Please design the travelling nut of a small linear servo, 100,000 a year. It turns a screw's rotation into 13.5 mm of travel and pulls a pushrod with up to 6.6 N.

Heights are from the board's top face, lengths from the nut's middle, plus towards the gears.

- Screw: M1.4, four starts, pitch 0.3, pitch diameter 1.17, axis at 3.9. It is wound in from the plus end.
- Housing: a way 4.5 wide and 2.0 high on the board; above it a room 3.6 wide up to 5.8; then a slot 1.2 wide and 19.2 long through the roof, top at 6.4. The way runs 2 mm further than the room at the minus end.
- Pushrod wires of 0.5, 0.7 and 0.8 mm, at height 7.05.
- A spring contact 0.06 thick mounts at height 1.2, with 0.6 holes at +0.6 and +1.8. Its fingers are 2.1 wide overall and reach to -3.5.
- Sensor tracks cover 1.15 mm each side of the axis and must not be rubbed.

The pushrod pulls 3.15 mm above the screw, so 6.6 N tilts the nut with 21 N·mm. The thread shouldn't take that. Two runners, 6.5 mm long and 1.9 high, do, with about 3.4 N at each end. They stand 2.6 mm apart, clear of the tracks, and reach to -4.05, past the contact's fingers.

Acetal slides well on steel and plastic. The piece is moulded, parted on its middle plane so that the pushrod holes draw with the halves. A core from below forms the channel between the runners, and the thread is tapped afterwards, oversize, to a pitch diameter of 1.25. The runners have 0.1 mm of play in height, so the nut tips by 0.1 in 6.1 mm before they bear. Their middle is at -0.8 and they bear 3.05 mm each way from it; the thread's plus end, at 2.05, is 2.85 mm away. There the thread needs 0.1 x 2.85 / 3.05 = 0.093 mm of play, but the screw's 1.17 leaves only 0.08, so the thread bears first. The tap must be changed for one that cuts 1.27, which leaves 0.10.

The body is 4.9 mm long. With 13.5 mm of travel that leaves 0.4 mm at each end of the slot. A round nut of 2.9 mm gives 0.75 mm of wall round the thread, and a 1.8 mm mouth leads the screw in and holds grease.

The tab is 1.0 mm thick, with holes of 0.6, 0.9 and 0.8. On the thinnest wire the pressure is 6.6 / (0.5 x 1.0) = 13 MPa. Two 0.5 mm pegs, melted over, hold the contact.

The model, in build123d:

```python
"""Slider. Origin on the screw's axis, in the middle of the slider's length."""

from build123d import *

HIGH = (Align.CENTER, Align.CENTER, Align.MAX)
AXIS_Z = 3.9
GUIDE_H = 2
THREAD_D = 1.4
SLIDER_L = 4.9
FOOT_W, FOOT_Z0 = 4.2, 1.2
RUNNER_L, RUNNER_R, RUNNER_PLAY = 6.5, 0.2, 0.05  # the runners take the linkage's tilting moment off the thread
NUT_D, WEB_T, WEB_R, CHANNEL_W = 2.9, 1, 0.2, 2.6  # a round nut on a web over the foot
NUT_MOUTH_D, NUT_MOUTH_L = 1.8, 0.4  # leads the screw in and carries the grease
TAB_T, TAB_Z1, TAB_CORNER_R, TAB_EDGE_R = 1, 8.1, 0.9, 0.25
LINK_HOLE_DS, LINK_HOLE_PITCH, LINK_HOLE_Z = (0.6, 0.9, 0.8), 1.3, 7.05
PEG_XS, PEG_D, PEG_HEAD_D, PEG_HEAD_H = (-1.8, -0.6), 0.5, 1.1, 0.15  # in the contact's own direction, which points to minus
WIPER_T = 0.06
staked = True  # the pegs as melted over; False gives them straight, as moulded

foot_z = FOOT_Z0 - AXIS_Z
with BuildPart() as slider:
    with BuildSketch(Plane.XZ) as tab:
        Rectangle(SLIDER_L, TAB_Z1 - AXIS_Z, align=(Align.CENTER, Align.MIN))
        fillet(tab.vertices().group_by(Axis.Y)[-1], TAB_CORNER_R)
    extrude(amount=TAB_T / 2, both=True)
    fillet(slider.edges().filter_by(Axis.Y, reverse=True).filter_by(lambda e: e.center().Z > 0), TAB_EDGE_R)
    with BuildSketch(Plane.YZ) as nut:
        Circle(NUT_D / 2)
        with Locations((0, foot_z)):
            Rectangle(WEB_T, -foot_z, align=(Align.CENTER, Align.MIN))
            Rectangle(CHANNEL_W, GUIDE_H - RUNNER_PLAY - FOOT_Z0, align=(Align.CENTER, Align.MIN))
        fillet(nut.vertices().filter_by(lambda v: abs(abs(v.X) - WEB_T / 2) < 0.01), WEB_R)
    extrude(amount=SLIDER_L / 2, both=True)
    # a runner on each side of the foot; they reach forward past the wiper's fingers
    for side in (-1, 1):
        with BuildSketch(Plane.XZ.offset(side * CHANNEL_W / 2)):
            with Locations((SLIDER_L / 2, RUNNER_PLAY - AXIS_Z)):
                RectangleRounded(RUNNER_L, GUIDE_H - 2 * RUNNER_PLAY, RUNNER_R, align=(Align.MAX, Align.MIN))
        extrude(amount=side * (FOOT_W - CHANNEL_W) / 2)
    with BuildSketch(Plane.YZ):
        Circle(THREAD_D / 2)
    extrude(amount=SLIDER_L / 2, both=True, mode=Mode.SUBTRACT)
    with Locations(Plane.YZ.offset(SLIDER_L / 2)):
        Cone(THREAD_D / 2, NUT_MOUTH_D / 2, NUT_MOUTH_L, align=HIGH, mode=Mode.SUBTRACT)
    with BuildSketch(Plane.XZ):
        for k, d in enumerate(LINK_HOLE_DS):
            with Locations(((k - 1) * LINK_HOLE_PITCH, LINK_HOLE_Z - AXIS_Z)):
                Circle(d / 2)
    extrude(amount=TAB_T, both=True, mode=Mode.SUBTRACT)
    # pegs that carry the wiper; their ends are melted over into heads
    with Locations(*[(-x, 0, foot_z) for x in PEG_XS]):
        Cylinder(PEG_D / 2, WIPER_T + (0 if staked else PEG_HEAD_H * (PEG_HEAD_D / PEG_D) ** 2), align=HIGH)
    if staked:
        with Locations(*[(-x, 0, foot_z - WIPER_T) for x in PEG_XS]):
            Cylinder(PEG_HEAD_D / 2, PEG_HEAD_H, align=HIGH)

result = slider.part
```
